- What it does: gives a toy chariot's plastic wheel grip and a quiet run on smooth floors.
- Rim: 29.4 mm across and 3.0 mm wide. Round its middle runs a ridge 0.4 mm high, 1.4 mm wide at the foot and 0.6 mm at the top.
- The axle lies 16.5 mm above the floor.
- A child pulls the tyre on by hand, without glue, and it must stay on when the toy is pushed sideways.
- Load: about 0.14 N on each wheel.
- Sunny window sills, up to 60 °C.
- 200,000 a year, two to a toy.

The axle height asks for 33 mm outside, on the rim. A ring that has this size when free measures 33.6 mm once stretched on the rim, and lifts the axle 0.3 mm too high. So the free ring is 32.4 mm outside. The free bore is 28.8 mm, 0.6 mm under the rim. That stretches the ring by 2%: enough to hold, and easy for a child's fingers.

Stretch alone would not stop a sideways push. A groove in the bore therefore takes the rim's ridge, with 0.05 mm to spare on each side.

The section is 3.2 mm wide, slightly wider than the rim. It is 1.8 mm thick, and the outer corners are rounded by 0.8 mm.

Natural rubber grips well and stretches over the mould's core, so the groove needs no split core: the ring is pressed, cured and stripped off. Strong sun will age it slowly, which I accept in a cheap toy.

CAD program (build123d, mm):

```python
"""Tyre."""

from build123d import *

TYRE_D, TYRE_W, TYRE_STRETCH = 33.0, 3.2, 0.6  # TYRE_D is the outside on the rim
RIM_D = 29.4
RIM_RIDGE = 0.4

seat, tread = (RIM_D - TYRE_STRETCH) / 2, (TYRE_D - TYRE_STRETCH) / 2  # radii of the free ring
with BuildPart() as tyre:
    with BuildSketch(Plane.XZ) as section:
        half = [(seat + RIM_RIDGE, 0.35), (seat, 0.75), (seat, TYRE_W / 2), (tread, TYRE_W / 2)]
        Polygon(*half, *((r, -z) for r, z in reversed(half)), align=None)
        fillet(section.vertices().group_by(Axis.X)[-1], 0.8)
    revolve(axis=Axis.Z)

result = tyre.part
```
